The printed back unit of a worn lifting aid ends in two hollow legs. Each leg needs an eye at its tip, through which a 10 mm strap can be passed to hang the unit up.

Measured from the leg's end face:
- the end wall has an opening 12.9 mm wide and 11.2 mm high, whose upper edge is level with the underside of the leg's roof;
- the end face itself is 17 mm wide, measured over its upright edges, which are rounded to 4 mm, and 18 mm high, with the opening midway across and its lower edge 16 mm below the underside of the roof;
- a screw boss inside the leg begins 18.5 mm in;
- the strap passes sideways, across the leg.

One eye may have to hold the whole 4.5 kg device, 44 N. It must not snag clothing. Indoor and yard use, -20 to 50 °C. We need 300 a year, fixed for good.

At 300 small pieces a year and 44 N each, a mould isn't worth having. I sinter the eye in PA12, which also gives the cross slot without a core.

The eye is a 19 × 14 × 15 mm block with a slot 12 × 3 mm right through it sideways. A 10 mm strap has 2 mm to spare. The material round the slot is 3 mm thick at the tip and at least 4 mm elsewhere. The unit hangs by the leg's tip, so the strap's edge pulls on the 3 mm there. If it bears on only 2 mm of the 13 mm between the rounded mouths, 44 N over the 3 mm span gives 5.5 MPa; sintered PA12 holds about 45 MPa. Pulled square to the leg, the strap bears on walls 5 and 6 mm thick above and below, where 44 N over a 12 mm span gives about 1 MPa.

The two crosswise edges at the eye's tip are rounded to 2 mm against snagging. The edges round both side faces and the slot's mouths are rounded to 1 mm, because square ones can catch clothing and chafe the strap that turns over them. The slot's corners are rounded to 0.5 mm, so that the rounds of its mouths run on smoothly. Only the eye's end against the leg stays square, because rounds there would widen the grooves beside it. The eye's sides stand over the leg's rounded upright edges, which leaves a groove up to 1.3 mm wide on each side that can catch clothing. Both grooves must be filled flush with adhesive as the eye is glued in. The eye then sits 0.2 mm below the leg's underside, and the same adhesive must slope off that step.

A tenon 12.6 mm wide, 11 mm high and 14 mm long enters the leg with 0.15 mm a side and 0.2 mm in height for adhesive. The model shows its top against the roof; it is glued in resting on the opening's lower edge, so that the 0.2 mm lies under the roof. It stops 4.5 mm short of the screw boss. Its top face alone gives 176 mm² of bond under the roof, or 0.25 MPa.

The model, in FreeCAD:

```python
"""Strap eye.

X runs across the leg and Z up to its roof, whose underside is at Z = 34. The leg's end face lies at Y = -234, and the eye points to -Y.
"""

import FreeCAD as App
import Part
from FreeCAD import Vector

WALL = 2
DECK_Z = 36
LEG_Z = 18
CROSSBAR_Y = (-234, -217)
TENON_HALF, TENON_Y, TENON_Z = 6.3, (CROSSBAR_Y[0], -220), (23, DECK_Z - WALL)


def block(x, y, z):
    """A box between pairs of limits."""
    (x0, x1), (y0, y1), (z0, z1) = sorted(x), sorted(y), sorted(z)
    return Part.makeBox(x1 - x0, y1 - y0, z1 - z0, Vector(x0, y0, z0))


def rounded(x, y, z, r):
    """A block with its four edges along X rounded."""
    b = block(x, y, z)
    return b.makeFillet(r, [e for e in b.Edges if e.BoundBox.XLength > 1])


p = rounded((-7.5, 7.5), (-253, TENON_Y[1]), (LEG_Z, 32), 2)
p = p.cut(rounded((-8, 8), (-250, -238), (23, 26), 0.5)).removeSplitter()
p = p.makeFillet(1, [e for e in p.Edges if abs(e.CenterOfMass.x) > 7.4])  # round both side faces and the slot's mouths
p = p.cut(block((-8, 8), (TENON_Y[0], 0), (0, DECK_Z)))  # the end against the leg stays square
p = p.fuse(block((-TENON_HALF, TENON_HALF), TENON_Y, TENON_Z)).removeSplitter()

result = p
Part.show(result)
```
